Under a mower's engine bed run belts, and the bed's rear end is open. Close it, and use the same piece to tie that end of the bed down to the deck, because the engine shakes it at 60 Hz. Allow for 300 N up or down.

Take the bed's rear edge as datum. The bed is an inverted channel of 4 mm steel, 508 mm wide inside, with 4 mm inside bend radii. Its underside is 84 mm above the deck. Its sides reach only 49 mm down from there, so at this end they stop 35 mm above the deck. The deck slopes up from 10 mm inside the edge and meets them 65 mm inside it. Your part is welded into the bed. A belt pulley comes to within 12 mm of the edge, inside. The deck has two 9 mm holes for M8 bolts, 10 mm behind the edge and 120 mm either side of the middle. The bolts are put in from above.

The bed is coated after welding. 400 a year.

One folded sheet does both jobs: an upright wall that fills the bed's end, and a foot turned rearward onto the deck. I use 2 mm DC01, which folds cleanly and welds to the bed.

The wall is 507 mm wide and 84 mm high, with its inner face 8 mm inside the bed's edge. That leaves 4 mm to the pulley. Its top corners are rounded to 5 mm to clear the bed's 4 mm bends. A wall exactly as wide as the bed is inside won't go into a bed that is folded slightly narrow, so this one has 0.5 mm of play at each side.

The wall alone doesn't close everything. Ahead of it, under each side of the bed, it leaves a wedge-shaped gap, 35 mm high and 57 mm long, through which fingers can get in toward the belts. A 2 mm plate therefore closes each gap, welded to the wall and to the inside of the bed's side: 57 mm long, 46 mm high at the wall and 13 mm at the front end. It stays 2 to 5 mm off the deck, which is too little for a finger. If the guard is welded in 1.5 mm too far forward, the deck's slope takes 1 mm of that, and the bed still comes down onto the deck.

The foot is 32 mm long and reaches past the edge, so the bolts stand in the open and their heads clear the bed by about 2.5 mm. After welding, the foot won't lie exactly over the deck's holes. Its own holes are therefore slots, 12 x 9 mm, that give 3 mm fore and aft. Laser cutting makes outline and slots in one go, and there is a single bend. The two flat plates are cut from the same sheet.

The part in build123d (millimetres):

```python
"""Rear belt guard. x runs rearward from the wall's inner face, which is 8 mm inside the bed's edge; y runs across from the middle; z runs up, with the deck at 170."""

from build123d import *

RIGHT, LEFT = SIDES = (-1, 1)  # sizes across the machine are given from its middle, and hold for both sides
CLEAR = {3: 3.4, 4: 4.5, 5: 5.5, 6: 6.6, 8: 9, 10: 11, 12: 13.5, 20: 20.5}  # clearance holes
DECK_TAIL = 170
FLAP_T = 2
BED_TOP = 258
BED_T = 4
BED_Y = 258
GUARD_FOOT = 32
GUARD_BOLT = (18, 120)
GUARD_SLOT = 12
PLAY = 0.5  # at each side, so that the guard goes into the folded bed
WEDGE_L, WEDGE_H = 57, 35  # the gap under each side of the bed, ahead of the wall
WEDGE_LAP, WEDGE_PLAY = 15, 2  # its plate reaches this far up inside the bed's side, and ends this far above the deck


def outline(corners):
    """A face through corners (x, y) or (x, y, radius)."""
    points = [tuple(c[:2]) for c in corners]
    area = sum(a[0] * b[1] - a[1] * b[0] for a, b in zip(points, points[1:] + points[:1]))
    with BuildSketch() as face:
        Polygon(*(points if area > 0 else points[::-1]), align=None)
        for x, y, radius in (c for c in corners if len(c) > 2 and c[2]):
            fillet(face.vertices().sort_by_distance((x, y, 0))[0], radius)
    return face.sketch


def folded(line, t, r):
    """The section of a sheet folded along line, its thickness to the left, with inside radius r."""
    points = [Vector(p) for p in line]
    lefts = [Vector(a.Y - b.Y, b.X - a.X).normalized() for a, b in zip(points, points[1:])]
    near, far = [], []
    for k, p in enumerate(points):
        a, b = lefts[max(k - 1, 0)], lefts[min(k, len(lefts) - 1)]
        q, turn = p + (a + b) * (t / (1 + a.dot(b))), a.cross(b).Z
        radii = (0, 0) if abs(turn) < 1e-9 else (r + t, r) if turn > 0 else (r, r + t)
        near.append((p.X, p.Y, radii[0]))
        far.append((q.X, q.Y, radii[1]))
    return outline(near + far[::-1])


deck = DECK_TAIL
half = BED_Y - BED_T - PLAY
plate_top = deck + WEDGE_H + WEDGE_LAP

with BuildPart() as guard:
    extrude(Plane.XZ * folded([(0, BED_TOP - BED_T), (0, deck), (GUARD_FOOT, deck)], FLAP_T, FLAP_T), half, both=True)
    fillet(guard.edges().filter_by(Axis.X).group_by(Axis.Z)[-1], BED_T + 1)
    with BuildSketch(Plane.XY.offset(deck)):
        with Locations(*[(GUARD_BOLT[0], s * GUARD_BOLT[1]) for s in SIDES]):
            SlotOverall(GUARD_SLOT, CLEAR[8])
    extrude(amount=FLAP_T, mode=Mode.SUBTRACT)
    for s in SIDES:  # the welded plates that close the wedges; they start just above the foot's bend
        extrude(Plane.XZ.offset(s * (half - FLAP_T / 2)) * outline([(0, deck + 2 * FLAP_T), (0, plate_top), (-WEDGE_L, plate_top), (-WEDGE_L, deck + WEDGE_H + WEDGE_PLAY)]),
                FLAP_T / 2, both=True)

result = guard.part
```
